On a weight bench's leg lever, this is the upper arm, which the user lifts with the heels. At rest it rises 14° toward the front.

Measured from the pivot axis:
- The pivot is a 22 mm steel sleeve, 45 mm long, turning between two cheeks 50 mm apart.
- A flat post stands 33 mm behind the axis. The arm's rear end must pass it through the whole swing.
- A 25 mm tube for two foam rollers crosses the arm 304 mm out, and is pushed through by hand at assembly.
- A second arm, 45 mm square, hangs from the underside 50 mm ahead of the axis. It carries the training plates.

The plates resist with up to 76 N m, which the heels meet with 250 N at the rollers. 4,000 a year.

The sleeve's 45 mm length suggests the section: a 45 mm square tube lies flush with its ends and keeps 2.5 mm from each cheek. It also matches the hanging arm, so the two weld together face to face.

In S235 a 1.5 mm wall is plenty, since 76 N m over about 3,500 mm³ is only 22 MPa.

Behind the pivot the tube runs on for 18 mm. Its rear corners then swing on a 28.8 mm radius and pass the post with 4 mm to spare. In front it ends 343 mm out, 39 mm beyond the roller tube's axis, so there is sound metal round that hole.

The pivot hole is 22.25 mm, a close fit for welding in the sleeve. The roller hole is 26 mm, which lets the 25 mm tube slide through once both are powder coated.

It is sawn square at both ends and cross-drilled.

CAD program (CadQuery, mm):

```python
"""Lever arm."""

import cadquery as cq

ARM = (45, 45, 1.5)
PIVOT_SLEEVE = (22, 2)  # holds a bush in each end
ROLLER_HOLE = 26
WELD_PLAY = 0.25  # of a hole round the tube that is welded into it
LEVER_LENGTH = 343
LEVER_TAIL = 18
HEEL_ROLLER = 304


def box_tube(section, start, end):
    """Rectangular tube along x."""
    w, h, wall = section
    profile = cq.Workplane("YZ", origin=(start, 0, 0))
    outer = profile.rect(w, h).extrude(end - start).edges("|X").fillet(2 * wall)
    bore = (
        cq.Workplane("YZ", origin=(start, 0, 0))
        .rect(w - 2 * wall, h - 2 * wall)
        .extrude(end - start)
        .edges("|X")
        .fillet(wall)
    )
    return outer.cut(bore)


arm = box_tube(ARM, -LEVER_LENGTH, LEVER_TAIL)
for x, d in ((0, PIVOT_SLEEVE[0] + WELD_PLAY), (-HEEL_ROLLER, ROLLER_HOLE)):
    arm = arm.cut(
        cq.Workplane("XZ", origin=(x, 0, 0)).circle(d / 2).extrude(ARM[0], both=True)
    )

result = arm
```
